This member closes the outer edge of a pallet lift's platform, the edge farthest from the arm that carries the whole frame. It fits between two end members whose facing sides are 1280 mm apart, and four cross slats, 40 mm square, meet its inner side at 72.5 and 507.5 mm to each side of its middle, with all tops level. Each slat brings 740 N from a 600 kg stack; the member may be up to 60 mm wide and 200 mm deep, and we weld seventy such platforms a year.

Four slats load the member between its two ends, and every kilogram here hangs at the far edge of a cantilevered frame. So it should be only as deep as bending asks.

With the ends taken as free to turn, the moment at the middle is 1480 × 640 − 740 × (507.5 + 72.5) = 0.52 kN m. A rectangular tube 60 wide, 50 high and 4 mm thick has a section modulus of about 11,200 mm³, which gives 46 MPa and a sag of about 1.4 mm. S355 carries that easily. The piece weighs about 8 kg; a tube of the full 200 mm depth with 3 mm walls would weigh about 15 kg.

The 50 mm height also gives the 40 mm slats a side to be welded to. The tube is sawn square at 1280 mm and needs no holes, since all its joints are welds.

CAD program (build123d, mm):

```python
"""Platform free side."""

from collections import namedtuple
from build123d import *

Tube = namedtuple("Tube", "w h wall r")


def row(count, pitch, middle=0):
    """Evenly spaced places about a middle."""
    return [middle + (k - (count - 1) / 2) * pitch for k in range(count)]


PLATFORM_L = 1400
PLATFORM = Tube(60, 200, 3, 6)
FREE_SIDE = Tube(PLATFORM.w, 50, 4, 8)


def panel(x0, x1, y0, y1, r=0, mode=Mode.ADD):
    """A rectangle between limits, in the sketch at hand."""
    with Locations(((x0 + x1) / 2, (y0 + y1) / 2)):
        if r:
            RectangleRounded(abs(x1 - x0), abs(y1 - y0), r, mode=mode)
        else:
            Rectangle(abs(x1 - x0), abs(y1 - y0), mode=mode)


def tube_section(tube):
    with BuildSketch() as section:
        RectangleRounded(tube.w, tube.h, tube.r)
        panel(*row(2, tube.w - 2 * tube.wall), *row(2, tube.h - 2 * tube.wall), max(tube.r - tube.wall, 0), Mode.SUBTRACT)
    return section.sketch


with BuildPart() as side:
    extrude(Plane.XZ * tube_section(FREE_SIDE), PLATFORM_L / 2 - PLATFORM.w, both=True)

result = side.part
```
